A spring-loaded arm presses a syringe's barrel down into a V in our laboratory pump. The arm is aluminium and mustn't touch the barrel, which may be glass or polypropylene, 6.5 to 43 mm in diameter. We need the two contact pieces for each arm, 800 a year.

They go into round blind bores in the arm's front, 8 mm in diameter and 13 mm deep, lying across the barrel. The bores' axes are 2.25 mm above the arm's underside, so they are open below. From the front face, the barrel's centre line is 6 mm in, and an M3 countersunk screw comes down from above at 9 mm, its tip 3.3 mm below the bore's axis. Each piece carries up to about 15 N, and gets wiped with 70% ethanol.

A plain round pin does the whole job. Its diameter is 7.9 mm, so it slides into the bore by hand and stands 1.7 mm out below the arm, and only the pin meets the barrel. Two round surfaces crossing each other touch in the same way on a thin barrel as on a thick one, so one shape serves every syringe.

Acetal is softer than glass, doesn't mind ethanol and cuts cleanly from bar. It is 13 mm long, flush with the arm's front, with 0.8 mm chamfers at both ends to lead it in.

An M3 thread goes straight through it, 9 mm from the front end, and takes the screw from above. The hole opens on the underside, but its edge stays 1.5 mm clear of the barrel's line of contact, and the screw's tip stops about 0.7 mm short of the surface. A worn pad is changed with one screw.

CAD program (build123d, mm):

```python
"""Clamp pad, stood on its front end: z runs back from the arm's front face, and x points up in the pump.
HEAD_FRONT and PAD_SCREW_Y count from the axis of the arm's post, 33 behind that face."""

from build123d import *

X = Vector(1, 0, 0)
CHAMFER = 0.5
HEAD_FRONT = -33
PAD_D = 8
PAD_L = 13
PAD_SCREW_Y = -24
LOW = (Align.CENTER, Align.CENTER, Align.MIN)
CUT = Mode.SUBTRACT


def bore(points, into, d, depth):
    with Locations(*[Plane(p, z_dir=into) for p in points]):
        Cylinder(d / 2, depth, align=LOW, mode=CUT)


def turned(*outline, bore_d=0):
    """A round piece about z, from its outline of (diameter, z)."""
    with BuildPart() as part:
        with BuildSketch(Plane.XZ):
            Polygon((bore_d / 2, outline[0][1]), *[(d / 2, z) for d, z in outline], (bore_d / 2, outline[-1][1]), align=None)
        revolve(axis=Axis.Z)
    return part.part


def barrel(d, z0, z1, c=CHAMFER):
    """Outline of a cylinder with both edges chamfered."""
    return [(d - 2 * c, z0), (d, z0 + c), (d, z1 - c), (d - 2 * c, z1)]


PAD = barrel(PAD_D - 0.1, 0, PAD_L, 0.8)

with BuildPart() as pad:
    add(turned(*PAD))
    bore([(-PAD_D / 2, 0, PAD_SCREW_Y - HEAD_FRONT)], X, 3, PAD_D)

result = pad.part
```
